Each side rail of a mower's cage ends at the upright front of a sheet-steel box, and must be bolted to it so that the cage can come off.

Datum: the point where the rail's axis meets the box end. The rail is a 34 mm tube cut parallel to the box; because it arrives at an angle, its end is an oval 36.5 mm wide and 34 mm high. The box has holes for two M8 bolts, 37 and 63 mm inboard of the datum and 9 mm below it. Its side is 19 mm outboard. An air vent starts 87 mm inboard and must stay free.

Load: 1 kN downward on the rail. Rain and engine vibration. Left and right are mirror images, two a machine, so 600 a year; one shape for both is preferred.

A flat plate welded across the rail's end does the job, and turned over it fits the other side. It is laser-cut from 5 mm S235 and powder-coated with the cage.

Round the rail it is 46 mm wide and 43 mm high, so the oval end has about 4 to 6 mm of plate all round for the weld. Inboard it continues as a 26 mm high arm with two 9 mm holes and stops 77 mm from the datum, 10 mm short of the vent. The nearer bolt is 19 mm from the tube's surface, enough for nut and spanner.

The weakest section is through that nearer hole. With 1 kN on a 37 mm lever it sees 37 N m; 5 × 26 mm with a 9 mm hole has 540 mm³, so the stress is 68 MPa.

The part in FreeCAD (millimetres):

```python
"""Rail plate of the right side, seen from the rear.

x runs outboard from the machine's middle and y up from the ground; the rail's axis (the datum) is at (297, 666).
"""

import FreeCAD as App
import Part
from FreeCAD import Vector
from math import sin, tan

TUB_HALF = 314
CAGE_REAR_Y = 297
END_PLATE_T = 5
CAGE_BOLTS = [(234, 657), (260, 657)]
RAIL_PLATE_Z = (644, 670, 687)
BOX_HALF = TUB_HALF + 2
CLEAR = {3: 3.4, 4: 4.5, 6: 6.6, 8: 9, 10: 11, 12: 13}


def outline(*corners):
    """A flat face through corners (x, y), or (x, y, radius) where they are rounded."""
    points, runs = [Vector(c[0], c[1], 0) for c in corners], []
    for k, here in enumerate(points):
        back = (points[k - 1] - here).normalize()
        on = (points[(k + 1) % len(points)] - here).normalize()
        radius, half = corners[k][2] if len(corners[k]) > 2 else 0, back.getAngle(on) / 2
        if radius:
            reach = radius / tan(half)
            middle = here + (back + on).normalize() * (radius / sin(half) - radius)
            runs.append((here + back * reach, middle, here + on * reach))
        else:
            runs.append((here,))
    edges = []
    for run, after in zip(runs, runs[1:] + runs[:1]):
        if len(run) == 3:
            edges.append(Part.Arc(*run).toShape())
        if (after[0] - run[-1]).Length > 1e-6:
            edges.append(Part.LineSegment(run[-1], after[0]).toShape())
    return Part.Face(Part.Wire(edges))


(low, step, top), inner, outer = RAIL_PLATE_Z, CAGE_BOLTS[0][0] - 14, BOX_HALF + 3
part = outline(
    (inner, low, 4),
    (outer, low, 4),
    (outer, top, 4),
    (CAGE_REAR_Y - 24, top, 4),
    (CAGE_REAR_Y - 30, step, 4),
    (inner, step, 4),
).extrude(Vector(0, 0, END_PLATE_T))
for x, y in CAGE_BOLTS:
    part = part.cut(Part.makeCylinder(CLEAR[8] / 2, END_PLATE_T + 2, Vector(x, y, -1)))

result = part
Part.show(result)
```
